- Keeps a 12 V starter battery in place on a sheet-metal tray in an off-road machine. A dealer changes the battery from above.
- Battery: 87 mm wide, 150 mm long, 145 mm high, 4.2 kg. Datum: the middle of its rear bottom edge.
- The terminals are 130 mm forward of the datum, 22 mm to each side, 12 mm in diameter.
- The tray has a captive M8 thread 30 mm behind the datum. Its front wall stands 2 mm ahead of the battery.
- A switch body stands 7 mm behind the battery's rear face, from 38 mm above the tray upward. It begins 20 mm to the right of the datum. Its two 48 V leads, 8 mm thick, run left from there over the M8 thread, with their centres 50 and 70 mm above the tray. The upper one stays live until the main fuse is out, even with the switch off. The aerial's lead, 4 mm thick, crosses about 12 mm ahead of the thread, 135 mm above the tray, and screws onto the receiver at the far left. To the left of the battery 45 mm is free.
- Jolts may lift the battery with twice its weight, about 80 N, and push it sideways.
- Dry box with some condensation; 300 a year.

One thread behind the battery has to hold it down, back and sideways, so I fold everything from one piece of 2 mm DC01: foot, back, top lip and two side wings.

The lip lies on the battery and reaches 80 mm forward, past its middle but 44 mm short of the terminals' near edges. The wings stand 0.5 mm off each side and reach 36 mm forward. The back ends 4 mm behind the battery, inside the 7 mm that the switch leaves. The foot takes one M8 bolt from above. The switch's two leads cross over the foot and would catch it, so the dealer first takes out the main fuse and unscrews both leads from the switch. The aerial's lead would catch the foot too, higher up, so it is unscrewed from the receiver and laid aside. With the bolt out too, battery and clamp slide left past the switch and lift out together.

The foot is the weak place. At 80 N the moment at the bolt is 80 × 0.105 = 8.4 Nm, which gives about 170 MPa beside the hole. This soft sheet may yield a little there, so it has to be tested. The battery also keeps 2 mm of play at front and back, held only by the lip's friction. Zinc plating deals with condensation.

The model, in FreeCAD:

```python
"""Starter clamp. Foot, back, top and two wings, drawn from the battery's rear bottom edge."""

import math
import FreeCAD as App
import Part
from FreeCAD import Vector

UP = Vector(0, 0, 1)
CLEAR = {3: 3.4, 4: 4.5, 5: 5.5, 6: 6.6, 8: 9, 10: 11, 12: 13, 16: 17}
BOX_T = 2
STARTER = (87, 150, 145)
CLAMP_FOOT = 30


def outline(*corners):
    """A face through corners (x, y) or (x, y, corner radius)."""
    points, runs = [Vector(c[0], c[1], 0) for c in corners], []
    for k, corner in enumerate(corners):
        here = points[k]
        back, on = (points[k - 1] - here).normalize(), (points[(k + 1) % len(points)] - here).normalize()
        radius, half = corner[2] if len(corner) > 2 else 0, back.getAngle(on) / 2
        reach = radius / math.tan(half)
        crown = here + (back + on).normalize() * (radius / math.sin(half) - radius) if radius else None
        runs.append((here + back * reach, crown, here + on * reach))
    edges = []
    for (start, crown, end), following in zip(runs, runs[1:] + runs[:1]):
        if crown is not None:
            edges.append(Part.Arc(start, crown, end).toShape())
        if (following[0] - end).Length > 1e-6:
            edges.append(Part.LineSegment(end, following[0]).toShape())
    return Part.Face(Part.Wire(edges))


def folded(thickness, radius, *line):
    """The section of a bent sheet: the metal lies left of the line, and radius is the inside of each bend."""
    points = [Vector(x, y, 0) for x, y in line]
    ways = [(b - a).normalize() for a, b in zip(points, points[1:])]
    near, far = [], []
    for point, before, after in zip(points, ways[:1] + ways, ways + ways[-1:]):
        turn = before.cross(after).z
        inner = point + UP.cross(before + after) * (thickness / (1 + before.dot(after)))
        radii = (0, 0) if abs(turn) < 1e-9 else (radius + thickness, radius) if turn > 0 else (radius, radius + thickness)
        near.append((point.x, point.y, radii[0]))
        far.append((inner.x, inner.y, radii[1]))
    return outline(*near, *reversed(far))


t, side, height = BOX_T, STARTER[0] / 2 + 0.5, STARTER[2]

# Foot, back and top: section in the YZ plane
section = folded(t, t, (-CLAMP_FOOT - 12, 0), (-t, 0), (-t, height), (80, height))
section.Placement = App.Placement(Vector(t - side, 0, 0), App.Rotation(Vector(1, 1, 1), 120))
strip = section.extrude(Vector(2 * (side - t), 0, 0))

# Wings
section = folded(t, t, (side, 36), (side, -t), (-side, -t), (-side, 36))
section.translate(Vector(0, 0, 40))
wings = section.extrude(UP * (height - 70))

part = strip.fuse(wings).removeSplitter()
result = part.cut(Part.makeCylinder(CLEAR[8] / 2, t, Vector(0, -CLAMP_FOOT, 0), UP))
Part.show(result)
```
